- Joins a robot's rotating column tube to the turn bearing beneath it.
- Datum: the bearing's top face, on its axis.
- Bearing: inner ring 35 mm bore, 66 mm outside, with eight M4 threads on a 45 mm circle. The fixed outer ring starts at 66.06 mm and ends at the same height.
- Tube: 115 mm outside, its end bored 110.5 mm over 12 mm. Its lower end stands 4 mm above the datum. Eight M3 screws enter radially, 10 mm above the datum.
- Cables and a vacuum tube rise through the middle and need at least 24 mm.
- Loads: 100 N down, 6 N m tilt, 5.5 N m peak torque.
- Inside a closed housing, in clean air. Yearly need: 300.

Tube and bearing must share an axis, and a turned part puts both pilots on one centre. I turn it from 6061-T6.

A spigot of 34.96 mm drops 3 mm into the bearing's bore. The plate bears on the inner ring only out to 56 mm. Beyond that it is relieved by 1 mm, or it would rub on the fixed outer ring. The web is 8 mm thick, with eight clearance holes for the M4 screws and a 26 mm hole for the lines, eased by a 2 mm chamfer on top.

The tube sits on a shoulder 115 mm across and over a pilot of 110.46 mm, 11 mm tall. The wall behind the pilot is 7 mm thick, enough thread for the radial M3 screws. At peak torque each carries only 5.5 / 0.0575 / 8 = 12 N.

The model, in build123d:

```python
"""Turning plate."""

import math
from build123d import *

RING_BORE = 35
RING_H = 15
RING_INNER_CIRCLE = 45
RING_Z = 100
TUBE_D = 115
TUBE_SEAT, TUBE_Z = 110.5, 119
TUBE_SCREWS, TUBE_SCREW_Z = 8, (125, 452)
COLLAR_BORE = 96
METRIC = {2.5: (0.45, 2.9, 5), 3: (0.5, 3.4, 6.5), 4: (0.7, 4.5, 8), 5: (0.8, 5.5, 9.5), 6: (1, 6.6, 11), 10: (1.5, 11, 18)}
PLAY = 0.04
HIGH = (Align.CENTER, Align.CENTER, Align.MAX)


def polar(r, angle, x=0, y=0):
    return x + r * math.cos(math.radians(angle)), y + r * math.sin(math.radians(angle))


def ring_of(r, count, start=0, x=0, y=0):
    return [polar(r, start + 360 * k / count, x, y) for k in range(count)]


def facing(point, way):
    """A place on a face that looks along way."""
    return Location(Plane(origin=point, z_dir=way))


def on_top(points, z):
    return [Location((x, y, z)) for x, y in points]


def radial(r, z, count):
    return [facing((*polar(r, 360 * k / count), z), (*polar(1, 360 * k / count), 0)) for k in range(count)]


def drilled(places, d, depth):
    with Locations(*places):
        Cylinder(d / 2, depth, align=HIGH, mode=Mode.SUBTRACT)


def cleared(places, m, depth, sink=0):
    drilled(places, METRIC[m][1], depth)
    if sink:
        drilled(places, METRIC[m][2], sink)


def corners(profile):
    """Radius and height of a turned profile's corners; it is given as (diameter, height) or (diameter, height, chamfer)."""
    points, out = [Vector(p[0] / 2, p[1]) for p in profile], []
    for k, (p, given) in enumerate(zip(points, profile)):
        near = points[k - 1], points[(k + 1) % len(points)]
        out += [p + (q - p).normalized() * given[2] for q in near] if len(given) > 2 else [p]
    return [(p.X, p.Y) for p in out]


def half_section(profile):
    return Face(Wire.make_polygon([(r, 0, z) for r, z in corners(profile)]))


RING_TOP, PLATE_WEB = RING_Z + RING_H, 8
TURNING_PLATE = [(26, -3, 0.5), (RING_BORE - PLAY, -3, 0.5), (RING_BORE - PLAY, 0), (56, 0), (56, 1), (TUBE_D, 1, 0.5), (TUBE_D, TUBE_Z - RING_TOP), (TUBE_SEAT - PLAY, TUBE_Z - RING_TOP),
                 (TUBE_SEAT - PLAY, 15, 0.8), (COLLAR_BORE, 15, 0.5), (COLLAR_BORE, PLATE_WEB), (26, PLATE_WEB, 2)]

with BuildPart() as plate:
    revolve(half_section(TURNING_PLATE), Axis.Z)
    cleared(on_top(ring_of(RING_INNER_CIRCLE / 2, 8), PLATE_WEB), 4, PLATE_WEB)
    drilled(radial(TUBE_D / 2, TUBE_SCREW_Z[0] - RING_TOP, TUBE_SCREWS), 3, 12)

result = plate.part
```
